Design the piece between a leg's lower ball joint and its electric cylinder. The datum is the ball centre.

The joint's M6 stud ends 36 mm from it, with a lock nut whose face lies at 22 mm. The cylinder's 6.4 mm cross hole is at 55 mm on the stud's line, and there the cylinder's axis turns off by 19°. Its lug is 18 mm square with its long edges chamfered 4 mm, ends 9 mm before the hole, and meets a flat cover 10 mm beyond it.

An M6 bolt holds the fork through two eccentric bushes: shank 9.4 mm across and 3.5 mm long, landing on the lug, bore 6.1 mm across and 0.8 mm off centre. Turning them draws the fork toward the cover.

The leg pushes and pulls with 260 N on a line up to 16 mm beside the cross hole, and the fork must not rock about the bolt. It may reach 45 °C. We need 120 a year.

The force beside the pin makes 260 N × 16 mm = 4.2 N m, which one bolt can't hold. In pull, the heels of the ears press on the cover, about 11 mm behind the bolt, with some 370 N. In push, a saddle under the front of the lug's end takes over. The ears are cut at 19° to meet the cover, and ahead of the heels they are relieved by 0.4 mm so that only the heels touch.

PETG stands the warmth, and 120 a year doesn't pay for a mould. The fork is printed lying on one ear, so the layers run unbroken round the bush holes. The gap is then printed on support, so it is 18.4 mm wide to leave room for a rough face. The 9.5 mm holes are drilled in a jig that locates on heels and saddle.

The stud screws into a brass heat-set insert in a 16 mm neck.

The model, in CadQuery:

```python
"""Lower fork. The origin is the neck's end, 22 mm from the ball centre, with z along the stud toward the cylinder.
The leg's force passes up to 16 mm beside the bolt: 4.2 N m at 260 N. In pull the ears' heels bear it, at about 16 MPa, in push the saddle, at about 12 MPa."""

import math
import cadquery as cq

M6 = 6
M6_CLEAR = 6.6
INSERT_HOLE = 8
INSERT_DEPTH = 13.8
NECK_D = 16
NECK_L = 13
NECK_ROOT_R = 0.8
NECK_HOLE = 16
FORK_EAR, FORK_EDGE, LEAD_IN = 3.5, 0.6, 0.4  # from the lug to the ear's outer face, the broken outer edges, and the chamfer at the stud hole's mouth; the gap's mouth has twice that
LOW_W, LOW_GAP, LOW_FLOOR, LOW_PIN = 20, 18.4, 6, 33  # the gap has room for one rough face, printed on support
KINK = 19  # the lower fork's ears are cut at this slant and seat on the rear cover
HEEL_TIP = 0.1  # taken off the ears' sharp tips
PIN_HOLE, PIN_EDGE = 6.4, 10
LUG = 18
BUSH_HOLE = 9.5
BUSH_D = 9.4
BUSH_BORE = 6.1
BUSH_THROW = 0.8
HEEL_FROM, SADDLE_FROM, TOE_RELIEF = -9, 4.5, 0.4  # the lower fork bears on two pads only, this far behind and ahead of the pin
PIN_PLAY = (PIN_HOLE - M6) / 2
BUSH_BACK = PIN_PLAY + (BUSH_BORE - M6) / 2
SET_BACK = BUSH_BACK + (BUSH_HOLE - BUSH_D) / 2
LOW_ACROSS = LUG + 2 * FORK_EAR


def mouth(plane, gap, z, size, length):
    """The chamfers where a gap between two ears opens at the height z."""
    return (
        cq.Workplane(plane)
        .polyline([(gap / 2, z - size), (gap / 2 + 2 * size, z + size), (-gap / 2 - 2 * size, z + size), (-gap / 2, z - size)])
        .close()
        .extrude(length, both=True)
    )


def fork_neck():
    r, blend = NECK_D / 2, NECK_ROOT_R
    return (
        cq.Workplane("XZ")
        .moveTo(0, 0)
        .lineTo(r - 0.5, 0)
        .lineTo(r, 0.5)
        .lineTo(r, NECK_L - blend)
        .tangentArcPoint((r + blend, NECK_L), relative=False)
        .lineTo(0, NECK_L)
        .close()
        .revolve(360, (0, 0, 0), (0, 1, 0))
    )


def stud_hole():
    r = INSERT_HOLE / 2
    return (
        cq.Workplane("XZ")
        .polyline([(0, 0), (r + LEAD_IN, 0), (r, LEAD_IN), (r, INSERT_DEPTH), (M6_CLEAR / 2, INSERT_DEPTH), (M6_CLEAR / 2, NECK_HOLE), (0, NECK_HOLE)])
        .close()
        .revolve(360, (0, 0, 0), (0, 1, 0))
    )


slant = math.radians(KINK)
KNEE = cq.Plane(origin=(0, 0, LOW_PIN), xDir=(math.cos(slant), 0, -math.sin(slant)), normal=(0, -1, 0))  # the actuator's rear pin, in the lower fork
LOW_HOLE = KNEE.toWorldCoords((BUSH_THROW, -SET_BACK))

floor = NECK_L + LOW_FLOOR
crest = KNEE.toWorldCoords((SADDLE_FROM, -LUG / 2))
foot = crest.z - (LOW_W / 2 - crest.x) * math.tan(slant)
tip = LOW_PIN + PIN_EDGE / math.cos(slant) + LOW_W / 2 * math.tan(slant)

# ahead of their heels the ears clear the cover
ear_ends = (
    cq.Workplane(KNEE)
    .polyline([
        (-2 * LOW_W, PIN_EDGE),
        (HEEL_FROM, PIN_EDGE),
        (HEEL_FROM + 1, PIN_EDGE - TOE_RELIEF),
        (2 * LOW_W, PIN_EDGE - TOE_RELIEF),
        (2 * LOW_W, PIN_EDGE + 2 * LOW_W),
        (-2 * LOW_W, PIN_EDGE + 2 * LOW_W),
    ])
    .close()
    .extrude(LOW_ACROSS, both=True)
)

gap = (
    cq.Workplane("XY", origin=(0, 0, floor))
    .box(2 * LOW_W, LOW_GAP, LOW_PIN + PIN_EDGE, centered=(True, True, False))
    .edges("|X and <Z")
    .fillet(1.5)
)
gap_mouth = mouth(cq.Plane(origin=(0, 0, LOW_PIN), xDir=(0, 1, 0), normal=KNEE.xDir), LOW_GAP, PIN_EDGE, 2 * LEAD_IN, LOW_W)

# the saddle under the front of the lug's end
saddle = (
    cq.Workplane("XZ")
    .polyline([(crest.x - 2, floor), (LOW_W / 2, floor), (LOW_W / 2, foot), (crest.x, crest.z)])
    .close()
    .extrude(LOW_GAP / 2, both=True)
)

bush_hole = cq.Workplane("XZ", origin=LOW_HOLE.toTuple()).circle(BUSH_HOLE / 2).extrude(LOW_ACROSS, both=True)

result = (
    cq.Workplane("XY", origin=(0, 0, NECK_L))
    .box(LOW_W, LOW_ACROSS, tip - HEEL_TIP - NECK_L, centered=(True, True, False))
    .edges("|Z")
    .chamfer(FORK_EDGE)
    .cut(ear_ends)
    .cut(gap)
    .cut(gap_mouth)
    .union(saddle)
    .cut(bush_hole)
    .union(fork_neck())
    .cut(stud_hole())
)
```
